This body hangs under a drone's rotor, joins hose to spray tip, and houses a valve that stops drips. Datum: where the level valve axis (x) crosses the upright outlet axis (z up).

- Held on an 18 mm tube that ends at z = 15; its angle is adjusted once, then fixed.
- Hose fitting inside that tube: G1/8, 6 mm of thread, seated at z = 15.
- Valve: 20 mm diaphragm with its rim at x = 21; its 9 mm centre closes on a seat 1.5 mm behind. A nut with an M22 × 1.5 thread, from x = 12, holds it.
- Outlet: gasket face at z = −29 for a 15 mm tip flange, and room above it for a strainer 7.6 mm across and 18 mm long.
- A quick-turn cap, 19.3 mm bore, hangs by four ledges whose undersides are at z = −23.
- 0.65 L/min at 3.5 bar; pesticides and fertiliser.
- 8,000 a year.

Liquid comes down the inlet, crosses to a ring round the valve's seat, and leaves through the seat and the stem. Rubber on the 7 mm seat therefore cuts the path just above the tip. The narrowest passage is 3 mm: 0.65 L/min runs through it at 1.5 m/s, so little pressure is lost.

Polypropylene resists the chemicals, and 30% glass stiffens the threads. The passages run along only three directions, so three slides in an injection mould form them. The two threads and the tube's seat are cut on a lathe afterwards, where fit matters.

A slit collar of 23 mm with an M3 cross screw grips the tube, so the body can be turned before it is fixed. The stem is 15 mm across with a 10.4 mm bore, which leaves 1.4 mm round the strainer. Four lugs, 18.6 mm across, carry the cap at z = −23. The sides have 22 mm round bosses, cored out.

CAD program (CadQuery, mm):

```python
"""Nozzle body. The liquid comes down the collar, crosses to the ring round the valve's seat, and leaves through the seat and the stem."""

import math
import cadquery as cq

MOULD_DRAFT = 1
CLEAR = {3: 3.4, 4: 4.5, 5: 5.5}
DROP_D = 18
COLLAR_D = 23
COLLAR_Z = (15, 30)
STEM_D = 15
STEM_END = -29
TURRET, INLET_D, G18, INLET_TAP = (22, 17), 15.6, (9.73, 0.907), 7
VALVE_THREAD, VALVE_X = (22, 1.5, 8), 21  # diameter, pitch, length
STEM_LUG_D, STEM_LUG_X, STEM_LUG_H = 18.6, (4.7, 6.5), 3.5  # four bayonet lugs, so that one cap sets the fan across the flight on every arm
LEDGE_T = 3
NOZZLE_EAR = (-14, 24, 5.5)
GREEN_Z = (-20, -37)
SIDES = (1, -1)


def tan(degrees):
    return math.tan(math.radians(degrees))


def rod(d, start, end, draft=0):
    """A round bar, d across at its start, that narrows by the draft."""
    start, end = cq.Vector(start), cq.Vector(end)
    axis = end - start
    length = axis.Length
    if draft:
        bar = cq.Solid.makeCone(d / 2, d / 2 - length * tan(draft), length, start, axis)
    else:
        bar = cq.Solid.makeCylinder(d / 2, length, start, axis)
    return cq.Workplane(obj=bar)


def pad(u0, u1, v0, v1, w0, w1, draft=0, plane="XY"):
    """A block from w0 to w1 along the plane's normal, that narrows by the draft."""
    e = abs(w1 - w0) * tan(draft)
    return (
        cq.Workplane(plane)
        .workplane(offset=w0)
        .center((u0 + u1) / 2, (v0 + v1) / 2)
        .rect(u1 - u0, v1 - v0)
        .workplane(offset=w1 - w0)
        .rect(u1 - u0 - 2 * e, v1 - v0 - 2 * e)
        .loft(ruled=True)
    )


def both_ways(x, y):
    return [(a * x, b * y) for a in SIDES for b in SIDES]


SEAT_BACK, CHAMBER_D, FEED_Z, STEM_BORE = 1.5, 17, 6, 10.4  # the valve's seat lies behind the rim


def nozzle_cores():
    """The hollows that the three slides form: valve chamber, inlet and outlet."""
    chamber = rod(CHAMBER_D, (VALVE_X, 0, 0), (10, 0, 0), 1).cut(rod(8, (10, 0, 0), (VALVE_X - SEAT_BACK, 0, 0), 3))
    valve = chamber.union(rod(4.2, (VALVE_X, 0, 0), (-4, 0, 0), 0.5)).union(rod(3, (10.5, 0, FEED_Z), (0, 0, FEED_Z), 0.5))
    collar = rod(DROP_D - 0.3, (0, 0, COLLAR_Z[1]), (0, 0, COLLAR_Z[0] + 0.3), 0.5).union(pad(-20, -8, -0.8, 0.8, COLLAR_Z[1], COLLAR_Z[0] + 2, 0.5))
    inlet = collar.union(rod(G18[0] - 0.75, (0, 0, COLLAR_Z[0] + 1), (0, 0, FEED_Z - 1.7), 0.5))
    outlet = rod(STEM_BORE, (0, 0, STEM_END), (0, 0, -8), 0.5).union(rod(3.6, (0, 0, -9), (0, 0, 0), 0.5))
    return valve, inlet, outlet


cast = False

x, z, ear = NOZZLE_EAR
body = cq.Workplane()
for s in SIDES:
    body = (
        body.union(rod(TURRET[0], (0, 0, 0), (0, s * TURRET[1] / 2, 0), MOULD_DRAFT))
        .cut(rod(TURRET[0] - 4.6, (0, s * TURRET[1] / 2, 0), (0, s * 1.2, 0), MOULD_DRAFT))
        .union(rod(8.4, (x, 0, z), (x, s * ear, z), MOULD_DRAFT))
    )
body = (
    body.union(rod(COLLAR_D, (0, 0, COLLAR_Z[0] - 2.5), (0, 0, COLLAR_Z[1])))
    .union(rod(INLET_D, (0, 0, 2), (0, 0, COLLAR_Z[0])))
    .union(rod(STEM_D, (0, 0, STEM_END), (0, 0, -5.5)))
    .union(rod(8, (0, 0, -6), (0, 0, 3)))
)
lug_z = GREEN_Z[0] - LEDGE_T
for a, b in both_ways(1, 1):
    lug = pad(*sorted((a * STEM_LUG_X[0], a * STEM_LUG_X[1])), lug_z - STEM_LUG_H, lug_z, -b * 2, -b * 9, 0.5, "XZ")
    body = body.union(lug.intersect(rod(STEM_LUG_D, (0, 0, STEM_END), (0, 0, 0))))
body = (
    body.union(rod(9, (-6.5, 0, 0), (9, 0, 0)))
    .union(rod(VALVE_THREAD[0] - 2.4, (7.5, 0, 0), (VALVE_X, 0, 0)))
    .union(rod(VALVE_THREAD[0], (VALVE_X - VALVE_THREAD[2], 0, 0), (VALVE_X - 1, 0, 0)))
    .union(rod(VALVE_THREAD[0], (VALVE_X - 1, 0, 0), (VALVE_X, 0, 0), 45))
)
for core in nozzle_cores():
    body = body.cut(core)
body = body.cut(rod(CLEAR[3], (x, -ear, z), (x, ear, z)))
if not cast:
    body = body.cut(rod(DROP_D, (0, 0, COLLAR_Z[0]), (0, 0, COLLAR_Z[1])))
    body = body.cut(rod(G18[0], (0, 0, COLLAR_Z[0] - INLET_TAP), (0, 0, COLLAR_Z[0])))  # G1/8 port

result = body
```
